- Tray of a flat watercolour tin; stands on the table, used wet and rinsed. 200,000 a year, from two-plate moulds without slides.
- Datum: centre of the tray at table level, y to the rear, z up.
- Twelve paint pans at x = -91.5 to 78.5 in steps of 34, y = ±24.5. Each stands 6.1 mm above its seat and has a 33 mm square flange and a foot ring 20 mm outside, 0.8 mm thick, 3.75 mm long. Pull-out 2 to 10 N; brush load 5 N.
- A tube, 72 x 11 mm, its flat tail 13.5 mm wide, across the right end; a 180 x 9 mm brush between the rows.
- Hinge wire, 1.1 mm, at y 45.1, z 7.5, bare for 19.5 mm at x = ±74.5.
- Open, the lid's skirt, at y 45.65 and z 3.25 to 5.2, must be stopped against 1.3 N, 91.5 mm from the wire.
- Shut, the inside of its skirt is 223 x 89 mm with 9 mm corners, from y -44.75 to 44.25; its shoulder is at z 12.3 in front. A dent 23 mm long reaches y -44.1 at z 9.2 to 9.8, with 45 degree flanks; its curl reaches y -46.45, underside z 6.45. Opening force 5 to 15 N.

Everything here must hold water and come from a mould that opens straight, so I make one HIPS injection moulding without holes. Walls are 1.5 mm, floor and decks 1.25 mm.

Two hollow decks, 5.75 mm high, give depth for closed sockets 4 mm deep. In each, three ribs press the foot ring from outside and three from inside, 0.05 mm each, so a ring that shrinks more is still held. The 14 mm channel between the decks takes the brush and runs into the tube's bay.

Two knuckles cradle the wire with 0.2 mm of play, under lips rolled over it hot. Four ribs below each meet the open lid's skirt.

In front, two barbs stand 0.95 mm out and overlap the dent by 0.6 mm. Their 45 degree undersides let go when the lid is lifted. A thumb tab, 3 mm out at the foot, reaches just past the curl. It lies between the barbs in plan, so both draw without slides. The opening force needs a trial with real lids.

The part in FreeCAD (millimetres):

```python
"""Base."""

import FreeCAD as App
import Part
from FreeCAD import Vector
from math import cos, radians, sin, tan

BASE_L, BASE_W, BASE_CORNER, WALL, RIM_R = 222, 87.5, 8.5, 1.5, 0.25
BASE_H, PARTING_Z, FLOOR, DECK_Z, HEM_R = 12.3, 12, 1.25, 5.75, 0.5
DRAFT, SHUT_OFF, ROOT_R, LEAD_IN = 1, 3, 0.4, 0.3
DECK_END, DECK_CORNER, CHANNEL_W, PLATE_L, PLATE_W, PLATE_CORNER = 94.5, 1, 14, 191, 7.5, 2
PLATE_DEPTH = 0.15
WALL_Y, SLOPE = BASE_W / 2, tan(radians(DRAFT))
SHEET = 0.3  # tinplate
SHUT_H = 15
WIRE_D = 1.1
LID_CURL, REAR_GAP = WIRE_D + 2 * SHEET, 0.5
HINGE_Y, HINGE_Z = WALL_Y + REAR_GAP + LID_CURL / 2, SHUT_H / 2
KNUCKLE_W = 18.5
KNUCKLE_PITCH = 149
KNUCKLE_R = 1.6
KNUCKLE_XS = (-KNUCKLE_PITCH / 2, KNUCKLE_PITCH / 2)
BORE_R, CRADLE_H, LIP_ANGLE = WIRE_D / 2 + 0.1, 2.1, 135
HEELS, HEEL_T, HEEL_Z = 4, 1, 3  # ribs under each knuckle stop the open lid level
PANEL_W, PANEL_OUT, BARBS_W, BARB_W, BARB_OUT = 30, 0.25, 19, 3.5, 0.95
BARB_Z, BARB_LAND, BARB_R, RAMP = 10.75, 0.3, 0.2, 45
TAB_W, TAB_TIP_W, TAB_OUT = 11, 8.5, 3
TAB_H = 1.5  # the thumb tab lies at the foot of the wall, 5 below the shut lid's curl
FOOT_D, FOOT_T, FOOT_H = 20, 0.8, 3.75  # longer than the shut lid lets a pan rise
SOCKET_D, SOCKET_DEPTH = FOOT_D + 0.4, 4
GRIPS, GRIP_ARC, GRIP_T, GRIP_H, GRIP_TOP = 3, 12, 1.15, 1.5, 2.5  # ribs outside the foot, and as many inside
SQUEEZE = 0.05  # at each rib: a pan pulls out with about 7 N
GRIP_OUT_R, GRIP_IN_R = FOOT_D / 2 - SQUEEZE, FOOT_D / 2 - FOOT_T - (FOOT_H + GRIP_H - SOCKET_DEPTH) * SLOPE + SQUEEZE
PILLAR_Z = DECK_Z - SOCKET_DEPTH - FLOOR
PAN_PITCH, ROW_PITCH, FIRST_PAN_X = 34, 49, -91.5
PANS = [(FIRST_PAN_X + i * PAN_PITCH, side * ROW_PITCH / 2) for side in (1, -1) for i in range(6)]

ORIGIN, Y_AXIS, Z_AXIS = Vector(0, 0, 0), Vector(0, 1, 0), Vector(0, 0, 1)


def drafted(left, near, right, far, radii, z, height, slope):
    """A block on the given rectangle at z, whose walls lean in by slope.

    The radii at z run anticlockwise from the corner (right, far); 0 leaves a corner sharp.
    """
    inset = height * slope
    solid = Part.makeWedge(
        left, z, -far, -far + inset, left + inset,
        right, z + height, -near, -near - inset, right - inset,
    )
    solid.rotate(ORIGIN, Vector(1, 0, 0), 90)
    corners = ((right, far, 1, 1), (left, far, -1, 1), (left, near, -1, -1), (right, near, 1, -1))
    for i, (x, y, side_x, side_y) in enumerate(corners):
        radius = radii[i]
        if radius:
            centre = Vector(x - side_x * radius, y - side_y * radius, z)
            sharp = Part.makeBox(2 * radius, 2 * radius, height, centre)
            rounded = Part.makeCone(radius, radius - inset, height, centre, Z_AXIS, 90)
            sharp.rotate(centre, Z_AXIS, 90 * i)
            rounded.rotate(centre, Z_AXIS, 90 * i)
            solid = solid.cut(sharp).fuse(rounded)
    return solid.removeSplitter()


def drafted_base(out, bottom, top):
    """The plan of the base's rim, grown by out at the top and narrowing down to the bottom."""
    low = out - (top - bottom) * SLOPE
    x, y, corner = BASE_L / 2 + low, BASE_W / 2 + low, BASE_CORNER + low
    return drafted(-x, -y, x, y, (corner,) * 4, bottom, top - bottom, -SLOPE)


def rounded_plate(x, length, width, corner, z, height):
    """An upright plate with rounded corners, centred on x."""
    plate = Part.makeBox(length, width, height, Vector(x - length / 2, -width / 2, z))
    return plate.makeFillet(corner, [edge for edge in plate.Edges if edge.BoundBox.ZLength > height / 2])


def polygon(points):
    """The face within the points."""
    return Part.Face(Part.makePolygon(points + points[:1]))


def across(x, width, section):
    """The section, a face in the YZ plane, extruded by width and centred on x."""
    return section.translated(Vector(x - width / 2, 0, 0)).extrude(Vector(width, 0, 0))


def deck(z, height, inset, clip):
    """The rear one of the two decks beside the brush channel, set in by inset, within the rim grown by clip."""
    end, near = DECK_END - inset, CHANNEL_W / 2 + inset
    left, far, corner = -BASE_L / 2 - clip, BASE_W / 2 + clip, BASE_CORNER + clip
    return drafted(left, near, end, far, (0, corner, 0, DECK_CORNER), z, height, SLOPE)


def finger(x, width, z):
    """A finger of the mould's core, which reaches down the outside of a wall to z."""
    top = width / 2 + (PARTING_Z - z) * tan(radians(SHUT_OFF))
    return polygon([
        Vector(x - width / 2, -BASE_W, z),
        Vector(x + width / 2, -BASE_W, z),
        Vector(x + top, -BASE_W, PARTING_Z),
        Vector(x - top, -BASE_W, PARTING_Z),
    ]).extrude(Vector(0, 2 * BASE_W, 0))


def pad(x, y, width, z):
    """The strip of the long wall at y that such a finger forms: its draft runs the other way."""
    side = 1 if y > 0 else -1
    strip = across(0, BASE_L, polygon([
        Vector(0, y, PARTING_Z),
        Vector(0, y + side * PARTING_Z * SLOPE / 2, 0),
        Vector(0, y - side * WALL / 2, 0),
        Vector(0, y - side * WALL / 2, PARTING_Z),
    ]))
    return strip.common(finger(x, width, z))


def at_pans(solid, z):
    """A copy of the solid at each pan, at height z."""
    return [solid.translated(Vector(x, y, z)) for x, y in PANS]


def around_wire(radius, angle):
    """The point of a knuckle's section at that radius and angle about the hinge's wire."""
    return Vector(0, HINGE_Y + radius * cos(radians(angle)), HINGE_Z + radius * sin(radians(angle)))


base = drafted_base(0, 0, PARTING_Z)
base = base.fuse(rounded_plate(0, BASE_L, BASE_W, BASE_CORNER, PARTING_Z, BASE_H - PARTING_Z)).removeSplitter()
base = base.makeFillet(HEM_R, min(base.Faces, key=lambda f: f.CenterOfMass.z).Edges)

# The room inside: a raised deck for each row of pans, the brush channel between them, the tube's bay at their end
room = drafted_base(-WALL, FLOOR, BASE_H)
raised = deck(FLOOR, DECK_Z - FLOOR, 0, 0)
room = room.cut(raised).cut(raised.mirror(ORIGIN, Y_AXIS)).removeSplitter()
room = room.makeFillet(ROOT_R, [edge for edge in room.Edges if edge.CenterOfMass.z < DECK_Z + 0.1])
base = base.cut(room)
base = base.makeFillet(RIM_R, max(base.Faces, key=lambda f: f.CenterOfMass.z).Edges)

# Sunk plate for the colour numbers
plate_x = (PANS[0][0] + PANS[5][0]) / 2
base = base.cut(rounded_plate(plate_x, PLATE_L, PLATE_W, PLATE_CORNER, FLOOR - PLATE_DEPTH, PLATE_DEPTH))

# The decks are hollow underneath
hollow = deck(0, DECK_Z - FLOOR, FLOOR, -WALL)
hollow = hollow.makeFillet(ROOT_R, [edge for edge in hollow.Edges if edge.CenterOfMass.z > 0.1])
base = base.cut(hollow).cut(hollow.mirror(ORIGIN, Y_AXIS))

# A closed socket for each pan
radius, bottom = SOCKET_D / 2, DECK_Z - SOCKET_DEPTH
pillar = Part.makeCone(radius + FLOOR, radius + FLOOR + SOCKET_DEPTH * SLOPE, SOCKET_DEPTH)
socket = Part.makeCone(radius, radius + SOCKET_DEPTH * SLOPE, SOCKET_DEPTH)
base = base.fuse(at_pans(pillar, PILLAR_Z)).cut(at_pans(socket, bottom)).removeSplitter()
base = base.makeFillet(ROOT_R, [edge for edge in base.Edges if edge.isClosed()])

# Ribs press the pan's foot from outside and inside by turns, so that a foot which shrinks more or less is still gripped
for face, way, start in ((GRIP_OUT_R, 1, 0), (GRIP_IN_R, -1, 180 / GRIPS)):
    grip = polygon([
        Vector(face, 0, 0),
        Vector(face + way * GRIP_T, 0, 0),
        Vector(face + way * GRIP_T, 0, GRIP_TOP),
        Vector(face + way * LEAD_IN, 0, GRIP_TOP),
        Vector(face, 0, GRIP_H),
    ]).revolve(ORIGIN, Z_AXIS, GRIP_ARC)
    for i in range(GRIPS):
        turned = grip.rotated(ORIGIN, Z_AXIS, start + i * 360 / GRIPS)
        base = base.fuse(at_pans(turned, bottom))

# Catch: a panel on the front wall, two barbs with a long lead-in, and the thumb tab between and below them
front = -WALL_Y - PANEL_OUT
rim_top, rim_foot = Vector(0, front + RIM_R, BASE_H), Vector(0, front, BASE_H - RIM_R)
rim_middle = Vector(0, front + RIM_R * (1 - cos(radians(45))), BASE_H - RIM_R * (1 - sin(radians(45))))
panel = Part.Wire(
    [Part.Arc(rim_top, rim_middle, rim_foot).toShape()]
    + Part.makePolygon([
        rim_foot,
        Vector(0, front, PARTING_Z),
        Vector(0, front + PARTING_Z * SLOPE, 0),
        Vector(0, WALL / 2 - WALL_Y, 0),
        Vector(0, WALL / 2 - WALL_Y, BASE_H),
        rim_top,
    ]).Edges
)
base = base.fuse(across(0, PANEL_W, Part.Face(panel)))
barb = across(0, BARB_W, polygon([
    Vector(0, -WALL_Y, PARTING_Z),
    Vector(0, -WALL_Y - PANEL_OUT, PARTING_Z),
    Vector(0, -WALL_Y - BARB_OUT, BARB_Z + BARB_LAND),
    Vector(0, -WALL_Y - BARB_OUT, BARB_Z),
    Vector(0, -WALL_Y, BARB_Z - BARB_OUT * tan(radians(90 - RAMP))),
]))
barb = barb.makeFillet(BARB_R, [
    edge for edge in barb.Edges
    if edge.CenterOfMass.y < -WALL_Y - BARB_OUT + 0.01 and edge.Length > BARB_W - 0.01
])
for side in (-1, 1):
    base = base.fuse(barb.translated(Vector(side * (BARBS_W - BARB_W) / 2, 0, 0)))
base = base.fuse(pad(0, front, TAB_W, TAB_H))
tab = polygon([
    Vector(-TAB_W / 2, WALL / 2 - WALL_Y, 0),
    Vector(-TAB_W / 2, -2 * PANEL_OUT - WALL_Y, 0),
    Vector(-TAB_TIP_W / 2, -TAB_OUT - WALL_Y, 0),
    Vector(TAB_TIP_W / 2, -TAB_OUT - WALL_Y, 0),
    Vector(TAB_W / 2, -2 * PANEL_OUT - WALL_Y, 0),
    Vector(TAB_W / 2, WALL / 2 - WALL_Y, 0),
]).extrude(Vector(0, 0, TAB_H))
tab = tab.makeFillet(ROOT_R, min(tab.Faces, key=lambda f: f.CenterOfMass.y).Edges)
base = base.fuse(tab)

# Knuckles: a cradle and a lip for the wire, on ribs whose heels meet the open lid's skirt
root, heel = WALL_Y - WALL / 2, HINGE_Y + WIRE_D / 2
corner = CRADLE_H - BORE_R
corner_y, corner_z = HINGE_Y + KNUCKLE_R - corner, HINGE_Z - BORE_R
corner_start = Vector(0, corner_y, HINGE_Z - CRADLE_H)
corner_middle = Vector(0, corner_y + corner * sin(radians(45)), corner_z - corner * cos(radians(45)))
corner_end = Vector(0, HINGE_Y + KNUCKLE_R, corner_z)
lip_start, lip_end = around_wire(KNUCKLE_R, 0), around_wire(KNUCKLE_R, LIP_ANGLE)
bore_start, bore_end = around_wire(BORE_R, LIP_ANGLE), around_wire(BORE_R, -180)
knuckle = Part.Face(Part.Wire(
    Part.makePolygon([
        bore_end,
        Vector(0, root, HINGE_Z),
        Vector(0, root, HINGE_Z - CRADLE_H),
        corner_start,
    ]).Edges
    + [
        Part.Arc(corner_start, corner_middle, corner_end).toShape(),
        Part.LineSegment(corner_end, lip_start).toShape(),
        Part.Arc(lip_start, around_wire(KNUCKLE_R, LIP_ANGLE / 2), lip_end).toShape(),
        Part.LineSegment(lip_end, bore_start).toShape(),
        Part.Arc(bore_start, around_wire(BORE_R, (LIP_ANGLE - 180) / 2), bore_end).toShape(),
    ]
))
rib = polygon([
    Vector(0, root, HINGE_Z - 2 * BORE_R),
    Vector(0, root, HEEL_Z - heel + root),
    Vector(0, heel, HEEL_Z),
    Vector(0, heel, HINGE_Z - 2 * BORE_R),
])
for x in KNUCKLE_XS:
    base = base.fuse(pad(x, WALL_Y, KNUCKLE_W, HINGE_Z - BORE_R))
    base = base.fuse(across(x, KNUCKLE_W, knuckle))
    for i in range(HEELS):
        base = base.fuse(across(x + (i - (HEELS - 1) / 2) * KNUCKLE_W / HEELS, HEEL_T, rib))

result = base.removeSplitter()
Part.show(result)
```
